- The fixed half of a spectacle hinge, set in the plastic front. It must hold the side open and press it shut.
- Datum: pivot axis; z towards the front.
- Plastic front: softens when hot. Its cut face is at z 1.5, with about 5 mm of plastic behind it and 5 mm to the outer edge. No metal may show through.
- Pivot screw: shank 1.48 mm, through two eyes 2.33 mm apart on the side.
- Follower in the side: a flat nose 2.27 mm wide, pressed towards the pivot with 10 to 12 N. With the side open it must rest 1.5 mm from the axis.
- Folded sides stop 0.7 or 4.8 degrees past parallel with the cut face.
- Pushed past open, a steel edge on the side bears on the plane of the cut face, 4.17 mm outwards of the axis, with 43 N.
- 174 N·mm up or down; sweat.
- 10,000 a year, left and right alike.

The nose rubs under load at every opening, so this is stainless 420, hardened. Metal injection moulding gives the small outline in one piece, drawn along the pivot; then the 1.5 mm eye is drilled and reamed.

The eye is also the cam, 2.3 mm wide to fit the fork. Its end flat, 1.5 mm from the axis, sets the open position. The side flats are turned 8 degrees past square. A folded side stops at 4.8 degrees at most, before the nose can settle, so it stays pressed shut. Corners of 0.5 mm radius lift the nose 0.52 mm in between; the contact pressure is about 610 MPa.

A heel reaches 4.4 mm outwards, flush with the cut face, so the outward lever works on steel and not on plastic.

The anchor is sunk hot. Plastic closes round its 1.4 mm waist, behind a 3.0 mm foot only 2.4 mm deep, which keeps it hidden. The part is symmetrical along the pivot, so it turns over for the other side.

The part in OpenSCAD (millimetres):

```openscad
/*
Front hinge.

A cam with an end flat and side flats, on a waisted anchor. The heel lies flush
in the mitre and is the fulcrum of the outward flex.
*/

$fn = 96;

MITRE = 1.5;
HOLE = 1.5;
CAM = 1.5;
CAM_ROUND = 0.5;
CAM_WIDE = 2.3;
CAM_PAST = 8;  // the side flat lies past square, so the springs press the temples shut
ANCHOR_X = -0.5;
ANCHOR_WIDE = 3.5;
ANCHOR = [[0.7, 0.8], [0.7, 1.5], [1.5, 1.9], [1.5, 2.4]];  // waist and foot as half width and depth
HEEL = 4.4;
HEEL_THICK = 0.5;
INSIDE_ROUND = 0.2;
BOTH = [-1, 1];
EPS = 0.01;

// Half width of the cam at height z, with its side flats moved in by inset
function flat(z, inset = 0) = (CAM - inset - z * sin(CAM_PAST)) / cos(CAM_PAST);

module cam_profile() {
    top = MITRE + EPS;  // runs into the heel
    difference() {
        hull() {
            polygon([[-flat(top), top], [-flat(0), 0], [flat(0), 0], [flat(top), top]]);
            for (side = BOTH)
                translate([side * flat(CAM_ROUND - CAM, CAM_ROUND), CAM_ROUND - CAM])
                    circle(r = CAM_ROUND);
        }
        circle(d = HOLE);
    }
}

module anchor_profile() {
    anchor = [
        for (p = ANCHOR) [ANCHOR_X + p[0], MITRE + p[1]],
        for (i = [len(ANCHOR) - 1 : -1 : 0]) [ANCHOR_X - ANCHOR[i][0], MITRE + ANCHOR[i][1]]
    ];
    // Round the inner corners of the waist
    offset(r = -INSIDE_ROUND)
        offset(delta = INSIDE_ROUND)
            polygon(concat(
                [[flat(MITRE), MITRE], [flat(MITRE), MITRE + HEEL_THICK]],
                anchor,
                [[-HEEL, MITRE + HEEL_THICK], [-HEEL, MITRE]]
            ));
}

module front_hinge() {
    rotate([90, 0, 0]) {
        linear_extrude(height = CAM_WIDE, center = true)
            cam_profile();
        linear_extrude(height = ANCHOR_WIDE, center = true)
            anchor_profile();
    }
}

front_hinge();
```
